Design the left, back and right walls of a packing machine's control cabinet. Floor, roof and door are separate.

Take x from the middle, y forward from the back's outer face, z from the floor. Floor and roof plates, 800 mm wide and 425 mm deep, close it at z 92 and 1,798 mm. The door's foam gasket presses on the front from 8 to 26 mm inside the outer edge. A mounting panel of 700 x 1,380 mm goes in through the front and hangs on four studs on the back, at x ±320, z 390 and 1,710.

The left wall takes a fan and a filter (cut-outs 124 mm square) and an isolator handle at y 83, z 1,600, with an 8 mm shaft and four M5 screws on a 48 mm square. The right wall takes two 22 mm door locks at y 380, z 500 and 1,400, each with two M5 screws 48 mm apart, one above the other, and a door catch on two M5 screws at y 387, z 928 and 972. Cables enter at the back through a 420 x 60 mm grommet. The mains cable has its own M25 gland there, 260 mm left of the middle as seen from the front, at z 190. Carton dust must stay out. Thirty a year.

Dust gets in at joints, so I fold all three walls from one sheet, with four bends and no upright seams. It is 2 mm DC01, which folds cleanly and takes paint. Flat, it measures about 1,696 x 1,706 mm. Stock sheet is commonly 1,500 mm wide at most, so this one must be ordered cut from coil at least 1,750 mm wide.

The front edges turn inward by 30 mm. That gives the gasket a flat face with 4 mm to spare inside it, and stiffens the open side. The opening that remains is 740 mm wide, so the 700 mm panel passes with 20 mm on each side.

The shell is 800 mm wide, 425 mm deep and 1,706 mm high, to fit between floor and roof, which are welded on. The cut-outs are made in the flat sheet. Fan and filter are at opposite ends of the left wall, at z 330 and 1,620, so air crosses almost the whole height of the panel. The cable slot is low in the back, at z 300.

CAD program (OpenSCAD, mm):

```openscad
/* Cabinet shell. Here y runs backward: the front lies on y = -520 and the back's outer face on y = -95, from which the brief
counts forward. x runs to the right as seen from the front, z from the floor. */

$fn = 96;
eps = 0.01;

CLEAR_M5 = 5.5;  // ISO 273 medium
CABINET_Y = [-545, -95];
CABINET_W = 800;
CABINET_H = 1800;
PLINTH_H = 90;
SHEET_T = 2;
DOOR_D = 22;
DOOR_GAP = 3;
LIP = 30;
BUTTON_HOLE = 22.5;
DOOR_LOCK_Y = -475;
DOOR_LOCK_Z = [500, 1400];
DOOR_LOCK_HOLES = 48;
ISOLATOR_DEPTH = 53;
ISOLATOR_HOLES = 48;
PANEL_T = 3;
PANEL_OFF = 25;
DIN_RAIL_Z = [1600, 1360, 1080, 490];
FAN_Z = [330, 1620];
FAN_CUT = 124;
CABLE_SLOT = [420, 60];
CABLE_SLOT_Z = 300;
MAINS_GLAND = [-260, 190];

SHELL_Y = [CABINET_Y[0] + DOOR_D + DOOR_GAP, CABINET_Y[1]];
SHELL_Z = [PLINTH_H + SHEET_T, CABINET_H - SHEET_T];
PANEL_Y = CABINET_Y[1] - SHEET_T - PANEL_OFF - PANEL_T;
CATCH_Z = 950;
ISOLATOR_Y = PANEL_Y - ISOLATOR_DEPTH;
BEND_R = SHEET_T;  // inside the bend

w = CABINET_W / 2;
front = SHELL_Y[0];
back = SHELL_Y[1];

function middle(pair) = (pair[0] + pair[1]) / 2;
function extent(pair) = pair[1] - pair[0];
function about(size, centre = 0) = [centre - size / 2, centre + size / 2];

// A rectangle between two pairs of coordinates, with corners of radius r.
module panel(u, v, r) {
    translate([u[0] + r, v[0] + r])
        offset(r = r)
            square([extent(u) - 2 * r, extent(v) - 2 * r]);
}

// The bent sheet, seen from above: back, sides and front lips.
module section() {
    difference() {
        panel([-w, w], SHELL_Y, BEND_R + SHEET_T);
        panel([SHEET_T - w, w - SHEET_T], [front + SHEET_T, back - SHEET_T], BEND_R);
        translate([LIP - w, front - eps])
            square([2 * (w - LIP), SHEET_T + 2 * eps]);
    }
}

// A hole through one side wall: side is 1 for the right, -1 for the left.
module drill_side(d, side, y, z) {
    translate([side * (w - SHEET_T / 2), y, z])
        rotate([0, 90, 0])
            cylinder(d = d, h = SHEET_T + 2 * eps, center = true);
}

// Cuts an XZ profile through the back wall.
module cut_back() {
    translate([0, back + eps, 0])
        rotate([90, 0, 0])
            linear_extrude(SHEET_T + 2 * eps)
                children();
}

difference() {
    translate([0, 0, SHELL_Z[0]])
        linear_extrude(extent(SHELL_Z))
            section();

    // Fans
    for (z = FAN_Z)
        translate([-w - eps, middle(SHELL_Y) - FAN_CUT / 2, z - FAN_CUT / 2])
            cube([SHEET_T + 2 * eps, FAN_CUT, FAN_CUT]);

    // Cable slot
    cut_back()
        panel(about(CABLE_SLOT[0]), about(CABLE_SLOT[1], CABLE_SLOT_Z), 20);

    // Door catch
    for (z = about(44, CATCH_Z))
        drill_side(CLEAR_M5, 1, front + 38, z);

    // Door locks
    for (centre = DOOR_LOCK_Z) {
        drill_side(BUTTON_HOLE, 1, DOOR_LOCK_Y, centre);
        for (z = about(DOOR_LOCK_HOLES, centre))
            drill_side(CLEAR_M5, 1, DOOR_LOCK_Y, z);
    }

    // Isolator
    drill_side(12, -1, ISOLATOR_Y, DIN_RAIL_Z[0]);
    for (y = about(ISOLATOR_HOLES, ISOLATOR_Y), z = about(ISOLATOR_HOLES, DIN_RAIL_Z[0]))
        drill_side(CLEAR_M5, -1, y, z);

    // Mains gland
    cut_back()
        translate(MAINS_GLAND)
            circle(d = 25.5);
}
```
